This part keeps 15 film frames in a cassette and swings away to free them. Origin: its upright pivot axis, x inward, y rearward, z from the table; mm.
- Pivots: 2.98 stems above and below a plate nose that spans z 16 to 167.5; heads at z 176.5 and 14.1.
- Nose: inner face x 7.5, outer face x −4.5, front edge y −21.
- Shut detent below: ceiling z 18.5, sides closing from 6.0 apart at the axis to 5.6 at x 7.5, closed 3.2 behind the axis.
- Open: a slit 5 wide and 4 deep in the outer face, at y 46.
- Frames: front flats at y 2, starting at x 43.5, between z 32.7 and 154.6.
- A spring lifts it with 2 to 4 N; pressing it down 2.8 frees it.
- Load: 82 N forwards from the frames.
- Room: 50 beside, 30 in front.
- 500 a year.

The 82 N decides this part. At 46 mm from the axis it makes 3.8 N·m, which only the lower detent resists. I bend a C from 4 mm 301 wire, half hard: it yields near 760 MPa and can still be pressed flat.

The 46 mm arms bring the leg 2.5 mm inside the end of the frames' flats and also match the slit. Both bends have an inside radius of one wire diameter.

The arms are pressed to 1.6 mm and trimmed to a taper, starting 6 wide at the tail. Where the lower one leaves the nose it is 5.5 wide, and the full moment gives about 460 MPa. The taper and the chamfered tail fit the detent with 0.05 mm a side. Pressed down 2.8, the flat arm drops 0.3 clear of the nose and can swing.

The eyes are 3.05, drilled in line for the stems.

The model, in FreeCAD:

```python
"""Lock bail. Its pivot is the z axis, and its arms point along y."""

import math

import FreeCAD as App
import Part
from FreeCAD import Vector

HEIGHT = 192.5
NOSE_BOTTOM = 16
ARM = 46
ARM_Z = 175.5
WIRE = 4  # one stout gauge throughout, which bears all 15 frames with the mouth down
WIRE_R = 1.5 * WIRE
FLAT_L, FLAT_TAIL, ARM_W, ARM_NECK = 36, 3, 6, 4.2  # both arms are pressed flat, then trimmed to a taper
FLAT_T, FLAT_W, FLAT_BLEND = 0.4 * WIRE, 1.96 * WIRE, 1.2 * WIRE
TAIL_CHAMFER = 1  # clears the round corners of the detents
DETENT_DEEP = 2.5
DETENT_Z = NOSE_BOTTOM + DETENT_DEEP
LOWER_ARM_Z = DETENT_Z - FLAT_T / 2
ARM_HOLE = 3.05


def arm_edge(y):
    """Half the width of a lock arm, y from its pivot."""
    return (ARM_W - (ARM_W - ARM_NECK) * (y + FLAT_TAIL) / (FLAT_L + FLAT_BLEND)) / 2


def wire_section(z):
    """Round section of the wire at the neck of the arm at height z."""
    section = Part.Wire(Part.makeCircle(WIRE / 2))
    section.Placement = App.Placement(Vector(0, neck, z), App.Rotation(Vector(1, 0, 0), 90))
    return section


flat_end = FLAT_L - FLAT_TAIL
neck, corner = flat_end + FLAT_BLEND, TAIL_CHAMFER - FLAT_TAIL
edge = [(arm_edge(corner) - TAIL_CHAMFER, -FLAT_TAIL), (arm_edge(corner), corner), (ARM_NECK / 2, neck),
        (ARM_NECK / 2, ARM + WIRE)]

bend = ARM - WIRE_R
mid = WIRE_R * (1 - math.sqrt(0.5))  # from the sharp corner to the middle of the bend, along y and z
path = Part.Wire([
    Part.LineSegment(Vector(0, neck, ARM_Z), Vector(0, bend, ARM_Z)).toShape(),
    Part.Arc(Vector(0, bend, ARM_Z), Vector(0, ARM - mid, ARM_Z - mid), Vector(0, ARM, ARM_Z - WIRE_R)).toShape(),
    Part.LineSegment(Vector(0, ARM, ARM_Z - WIRE_R), Vector(0, ARM, LOWER_ARM_Z + WIRE_R)).toShape(),
    Part.Arc(Vector(0, ARM, LOWER_ARM_Z + WIRE_R), Vector(0, ARM - mid, LOWER_ARM_Z + mid),
             Vector(0, bend, LOWER_ARM_Z)).toShape(),
    Part.LineSegment(Vector(0, bend, LOWER_ARM_Z), Vector(0, neck, LOWER_ARM_Z)).toShape(),
])
bail = path.makePipeShell([wire_section(ARM_Z)], True, False)

arms = []
for z in (ARM_Z, LOWER_ARM_Z):
    x, low, high = FLAT_W / 2, z - FLAT_T / 2, z + FLAT_T / 2
    flat = Part.makePolygon([Vector(-x, flat_end, low), Vector(x, flat_end, low), Vector(x, flat_end, high),
                             Vector(-x, flat_end, high), Vector(-x, flat_end, low)])
    arms.append(Part.Face(flat).extrude(Vector(0, -FLAT_L, 0)))
    arms.append(Part.makeLoft([flat, wire_section(z)], True, False))
bail = bail.multiFuse(arms)

# trimmed edges and eyes
outline = [Vector(x, y, 0) for x, y in edge] + [Vector(-x, y, 0) for x, y in reversed(edge)]
trim = Part.Face(Part.makePolygon(outline + outline[:1])).extrude(Vector(0, 0, HEIGHT))
trim = trim.cut(Part.makeCylinder(ARM_HOLE / 2, HEIGHT))
bail = bail.common(trim).removeSplitter()

result = bail
Part.show(result)
```
